A wafer-handling cabinet stands on a frame of 50 mm square steel tube. Nine equal members tie its front to its rear.

- Each one fills a gap of 660 mm between two flat steel faces, which close its ends completely.
- Its sides lie flush with the 50 mm square tubes that it meets.
- Two of the nine run 360 mm apart, face to face. Between them sits the robot's seat, a steel plate 20 mm thick and 400 mm long, its underside level with theirs.
- The robot weighs about 420 N, and its lift drive can add 2,100 N at its peak. Assume that one member takes all 2,520 N at mid-length.
- Nothing is screwed to any of them. Five also hold a light cable trough underneath.
- Under each end of the two outer members at the bottom lies a foot plate 12 mm thick. It covers the last 50 mm of their underside.
- Indoors, 20 to 30 °C, wiped with alcohol.
- 540 a year.

Nine places share one length and one section, so a single sawn piece serves them all. The neighbours are steel tube 50 mm square, so this is S235 tube of the same size: it welds to them directly and its faces come out flush. The frame is powder coated as a whole afterwards.

The wall is 3 mm. No thread is cut in it, so it needs no more depth than the load asks for. With the robot's full 2,520 N at the middle of one rail, and its ends taken as free to turn, the stress is 2,520 × 660 / 4 / 7,980 mm³ = 52 MPa, against a yield point of 235 MPa.

Both ends are cut square and are closed by the faces that they are welded to. Air shut inside would expand with the heat and blow through the last of the weld. A 3.2 mm hole through one wall, 70 mm from the end, lets it out. On the two outer members at the bottom this hole looks down, beside the foot plate. At 50 mm from the end the plate's edge would run across its middle: half of it would be covered, and a weld along that edge would close the rest. At 70 mm it clears the plate by 18 mm.

The part in CadQuery (millimetres):

```python
"""Cross rail."""

import cadquery as cq

BACK = 800
SKIN = 30  # SKIN: from the front skin to the port wall
TUBE, WALL_T = 50, 10
FRAME_Y = (SKIN + WALL_T, BACK)
FRONT_POST, REAR_POST = FRAME_Y[0] + TUBE / 2, BACK - TUBE / 2
INNER_Y = (FRONT_POST + TUBE / 2, REAR_POST - TUBE / 2)
CROSS_L = INNER_Y[1] - INNER_Y[0]
VENT, VENT_AT = 3.2, 70  # diameter; distance from the end, clear of the foot plate and its weld
LIGHT_SQUARE = (TUBE, TUBE, 3)  # width, depth, wall; no thread is cut in it

w, h, wall = LIGHT_SQUARE
length = CROSS_L

bore = (
    cq.Workplane("XY")
    .box(w - 2 * wall, h - 2 * wall, length, centered=(True, True, False))
    .edges("|Z")
    .fillet(0.5 * wall)
)
member = (
    cq.Workplane("XY")
    .box(w, h, length, centered=(True, True, False))
    .edges("|Z")
    .fillet(1.5 * wall)
    .cut(bore)
)

# welded shut at both ends
vent = cq.Workplane("XZ", origin=(0, 0, VENT_AT)).circle(VENT / 2).extrude(-h)

result = member.cut(vent)
```
